This cover closes the back and top of the lift box on a pallet truck, and comes off to change the battery; goods lean on it with up to 2.4 kN, which two 40 mm wide upright bars, welded to its inside at x ±197.5 mm, pass on to the frame; the model still lacks these bars. From the floor under the heel plate's rear face, with forks down, that plate has M4 threads at x ±250, z 297, and the frame's top at z 850.5 has M4 nuts at x ±150, 118 mm forward. The side plates' outer faces are at x ±348.5, with rear edges sloping from 39 mm forward at z 281 to 104 mm forward at z 852; the box's front is 163 mm forward, stepping back to 138 mm between x ±240, and 300 are needed a year.

Since the bars take the push, the cover is only a skin: 1.5 mm DC01, laser-cut and folded from one sheet. The back lies on the heel plate, a sloping panel leads to the flat top, and two side wings fill the wedges behind the side plates. The wings are flush with the plates' outer faces and stop about 1 mm short of their edges, so the cover can be pulled straight back. The flat top lies between the side plates and ends at x ±342, but the wings' inner faces stand at x ±347. A sloping panel no wider than the top would leave a slit 5 mm wide and about 105 mm long at each side, and a dropped washer could fall through it into the box. So the sloping panel reaches to x ±346, from its lower fold to 100 mm forward, which leaves 1 mm; from there on it is as narrow as the top, to clear the side plates.

The top reaches to the box's front and is notched between x ±240.5, where the front steps back.

Four screws hold it. The lower holes are 4.5 mm, and locate the cover. The upper ones are 5.5 mm for the same M4 screws, because two folds lie between the two rows and their errors add up.

Hands meet the edges at every battery change. They are broken 0.3 mm by brushing the flat blank, before folding, welding and coating.

CAD program (CadQuery, mm):

```python
"""Rear cover. The box's orange back, sloping top and two narrow sides."""

import math
import cadquery as cq

SIDES = (1, -1)  # right, left
CLEAR = {3: 3.4, 4: 4.5, 5: 5.5, 6: 6.6, 8: 9, 10: 11}  # ISO 273 clearance holes
COVER_T = 1.5
WALL_T = 3
PLATE_T = 6
THIN_R = 2
WALL_R = 3
EDGE_BREAK = 0.3  # on cut edges that hands meet; smaller round holes are filled by screws, pins and buttons
FORK_SPREAD = 685
BOX_X = FORK_SPREAD / 2
BOX_FRONT_Y, BOX_TOP_Z, BOX_RIDGE_Y, BOX_EAVES_Z, BOX_WAIST = -163, 852, -104, 815, (-39, 281)
RECESS_X, RECESS_Y = 240, -138  # between x -240 and 240 the box's front steps back to y -138
REAR_SCREWS, LID_SCREWS = [(s * 250, 297) for s in SIDES], [(s * 150, RECESS_Y + 20) for s in SIDES]


def bent(workplane, corners, thickness, radius):
    """The section of a folded sheet: one face runs through the corners, and the metal lies to its left, where it also bends."""
    points = [cq.Vector(*c) for c in corners]
    ways = [(b - a).normalized() for a, b in zip(points, points[1:])]
    stops = [(points[0], ways[0])]
    for p, before, after in zip(points[1:], ways, ways[1:]):
        reach = (radius + thickness) * math.tan(before.getAngle(after) / 2)
        stops += [(p - before * reach, before), (p + after * reach, after)]
    stops.append((points[-1], ways[-1]))
    near = [(p.x, p.y) for p, _ in stops]
    far = [(p.x - way.y * thickness, p.y + way.x * thickness) for p, way in stops]

    section = workplane.moveTo(*far[0])
    for side in (near, far[::-1]):
        for i, point in enumerate(side):
            # Straight runs and bends alternate
            if i and i % 2 == 0:
                section = section.tangentArcPoint(point, relative=False)
            else:
                section = section.lineTo(*point)
    return section.close()


outer, foot, fold = BOX_X + PLATE_T, BOX_WAIST[1] + 1, COVER_T + THIN_R
slope = (BOX_TOP_Z - BOX_EAVES_Z) / (COVER_T - BOX_RIDGE_Y)
panel = outer - COVER_T - 1  # half the sloping panel's width, 1 short of the wings
wing = [
    (BOX_WAIST[0] + 1, foot),
    (-fold, foot),
    (-fold, BOX_EAVES_Z + slope * (fold + COVER_T)),
    (BOX_RIDGE_Y + 1.5, BOX_TOP_Z - 1),
]


def on_rim(edge):
    """Whether an edge runs round a skin of the sheet, not along a bend or across the metal."""
    if edge.geomType() == "CIRCLE":
        return True
    centre, length = edge.Center(), edge.Length()
    if length > 500:  # bends, but for the foot and the slanting fronts of the wings
        return centre.z < foot + 1 or abs(edge.tangentAt(0.5).y) > 0.05
    # The step from a side's fold to its wing is as long as the metal is thick
    return abs(length - COVER_T) > 1e-4 or abs(centre.y + (fold + THIN_R) / 2) < 1e-3


cover = bent(
    cq.Workplane("YZ"),
    [(COVER_T, foot), (COVER_T, BOX_EAVES_Z), (BOX_RIDGE_Y, BOX_TOP_Z), (BOX_FRONT_Y + 0.5, BOX_TOP_Z)],
    COVER_T,
    THIN_R,
).extrude(BOX_X - 0.5, both=True)

# The sloping panel and its lower fold are wider; they start 1 above the wings' folds, and end 4 behind the ridge, clear of the side plates
cover = cover.union(
    bent(
        cq.Workplane("YZ"),
        [(COVER_T, BOX_EAVES_Z - fold), (COVER_T, BOX_EAVES_Z), (BOX_RIDGE_Y + 4, BOX_TOP_Z - 4 * slope)],
        COVER_T,
        THIN_R,
    ).extrude(panel, both=True)
)
cover = cover.union(
    bent(
        cq.Workplane("XY", origin=(0, 0, foot)),
        [(outer, -20), (outer, COVER_T), (-outer, COVER_T), (-outer, -20)],
        COVER_T,
        THIN_R,
    ).extrude(BOX_EAVES_Z - fold - 1 - foot)
)
for start in (outer - COVER_T, -outer):
    cover = cover.union(cq.Workplane("YZ", origin=(start, 0, 0)).polyline(wing).close().extrude(COVER_T))

recess = (
    cq.Workplane("XY", origin=(0, BOX_FRONT_Y, BOX_TOP_Z - COVER_T))
    .box(2 * RECESS_X + 1, RECESS_Y + 0.5 - BOX_FRONT_Y, COVER_T, centered=(True, False, False))
    .edges("|Z and >Y")
    .fillet(WALL_R)
)
cover = cover.cut(recess)
cover = (
    cover.edges("|Z")
    .edges("<Y")
    .filter(lambda e: abs(e.Center().x) < RECESS_X + 1)
    .fillet(WALL_R + WALL_T)
)
cover = cover.edges().filter(on_rim).chamfer(EDGE_BREAK)

cover = cover.cut(
    cq.Workplane("XZ", origin=(0, COVER_T, 0)).pushPoints(REAR_SCREWS).circle(CLEAR[4] / 2).extrude(COVER_T)
)
cover = cover.cut(
    cq.Workplane("XY", origin=(0, 0, BOX_TOP_Z - COVER_T))
    .pushPoints(LID_SCREWS)
    .circle(CLEAR[5] / 2)
    .extrude(COVER_T)
)

result = cover
```
